On the deck of a tube feeder, four sliding guides form three lanes, each for an IC tube up to 20.3 mm wide, and keep the first IC in line after it leaves the tube. The datum is the rear edge of the end stop, where each guide begins. Two M3 pan-head screws, heads 5.6 mm across, pass through each guide 31 and 46 mm behind the datum, and slide in cross slots. The outermost screws can stand 87 mm apart at most. The operator pushes the tubes in from the rear. The deck shakes at about 100 Hz, and the guides are wiped with isopropanol. ICs must not snag on them. Production takes 4,000 a year.

Three 20.3 mm tubes and three guide widths must share the 87 mm between the outer screws, so a guide can be 8.7 wide at most. I take 8.5, which opens each lane to 20.5 mm. The screw holes, 3.4 across, then have 2.5 mm of metal beside them, and the heads stay within the width.

The guide is 64 mm long and 4.5 thick. Its front 47 mm is parallel and guides tube and IC. The last 17 mm tapers to 3.5, so the entry is 5 mm wider than the lane and a tube finds its way in by hand.

It is milled from 6061-T6 bar, since the long sides must be smooth for the ICs. The top edges have a 0.3 mm chamfer. Tumbling removes what burr is left, and black anodising stands wear and isopropanol.

The part in build123d (millimetres):

```python
"""Finger."""

from build123d import *

EDGE = 0.3
M3_CLEAR = 3.4
CROSS_SLOTS = (-66, -51)
FINGER_L, FINGER_W, FINGER_T, FINGER_TIP, FINGER_TAPER = 64, 8.5, 4.5, 3.5, 17
STOP_W = 20
FINGER_HOLES = [(x + STOP_W, 0) for x in CROSS_SLOTS]

side = [(0, FINGER_W / 2), (FINGER_TAPER - FINGER_L, FINGER_W / 2), (-FINGER_L, FINGER_TIP / 2)]
with BuildPart() as finger:
    with BuildSketch():
        Polygon(*side, *[(x, -y) for x, y in reversed(side)], align=None)
        with Locations(*FINGER_HOLES):
            Circle(M3_CLEAR / 2, mode=Mode.SUBTRACT)
    extrude(amount=FINGER_T)
    chamfer(finger.faces().sort_by(Axis.Z)[-1].outer_wire().edges(), EDGE)

result = finger.part
```
